Fixed lower plate of the soft mount under a drone's autopilot. Datum: centre of the mount.
- Below: a flat frame plate. A foam pad, 30 x 60 mm and 3 mm thick, joins the two.
- In the frame plate, at x ±23.7 and y ±23.7, sit four screws with heads 4.5 mm across and 2.5 mm high. A key must reach them from above with the mount in place.
- Above: four rubber dampers at x ±24.5, y ±39.5. Each has a neck of 6 mm diameter and 1.5 mm length, between the damper's body and a soft cap 9 mm across and 1.8 mm high.
- Load: 40 g on the dampers, shaken at 75 to 117 Hz.
- It lies among open electronics and should not conduct.
- 2,000 a year.

A flat, insulating plate is enough, so I rout it from phenolic laminate. It needs no mould, and a change of outline is only a new cutting path.

The damper necks set the thickness at 1.5 mm and the holes at 6 mm. Round each hole an ear of 7 mm radius leaves 4 mm of laminate, down to 3.3 mm where the hollow edges cut into it, and supports the whole cap. The caps hang 1.8 mm below the plate, and the 3 mm foam keeps them 1.2 mm off the frame.

Between the ears the edges curve in to save weight. At the waist the plate is still 36 mm wide and 70 mm long, so the foam pad is fully covered.

Four notches of 6.5 mm diameter bite into the long sides over the frame screws. They clear the 4.5 mm heads by 1 mm all round, so key and screw both pass.

CAD program (build123d, mm):

```python
"""Mount base."""

from math import cos, radians, sin
from build123d import *

CORNERS = ((1, 1), (-1, 1), (-1, -1), (1, -1))
ARM_ANGLES = (45, -135, 135, -45)  # directions of the four frame screws from the centre
APEX_X = 33.5
DAMPER_X = 24.5
DAMPER_Y = 39.5
DAMPER_NECK = 6
KEY_NOTCH_D = 6.5
MOUNT_T = 1.5
BASE_EAR_R = 7
BASE_WAIST = (18, 35)


def polar(r, angle, across=0):
    """The point r along and `across` to the left of a ray at that angle."""
    c, s = cos(radians(angle)), sin(radians(angle))
    return r * c - across * s, r * s + across * c


def apex_places():
    return [polar(APEX_X, a) for a in ARM_ANGLES]


DAMPERS = [(sx * DAMPER_X, sy * DAMPER_Y) for sx, sy in CORNERS]


def mount_shape(ear, waist):
    """Four ears round the dampers, joined by hollow sides; a notch lets the key down to each frame screw."""
    side, end = polar(ear, -25), polar(ear, 115)
    with BuildSketch() as shape:
        with BuildLine():
            a, b = (DAMPER_X + side[0], DAMPER_Y + side[1]), (DAMPER_X + end[0], DAMPER_Y + end[1])
            ThreePointArc((a[0], -a[1]), (waist[0], 0), a)
            ThreePointArc(a, (DAMPER_X + polar(ear, 45)[0], DAMPER_Y + polar(ear, 45)[1]), b)
            ThreePointArc(b, (0, waist[1]), (-b[0], b[1]))
            ThreePointArc((-b[0], b[1]), (-DAMPER_X - polar(ear, 45)[0], DAMPER_Y + polar(ear, 45)[1]), (-a[0], a[1]))
            add([edge.rotate(Axis.Z, 180) for edge in edges()])
        make_face()
        with Locations(*apex_places()):
            Circle(KEY_NOTCH_D / 2, mode=Mode.SUBTRACT)
        fillet(shape.vertices(Select.LAST), 2)
    return shape.sketch


ear = BASE_EAR_R
waist = BASE_WAIST

with BuildPart() as part:
    extrude(mount_shape(ear, waist), MOUNT_T, dir=(0, 0, 1))
    with Locations(*DAMPERS):
        Hole(DAMPER_NECK / 2)

result = part.part
```
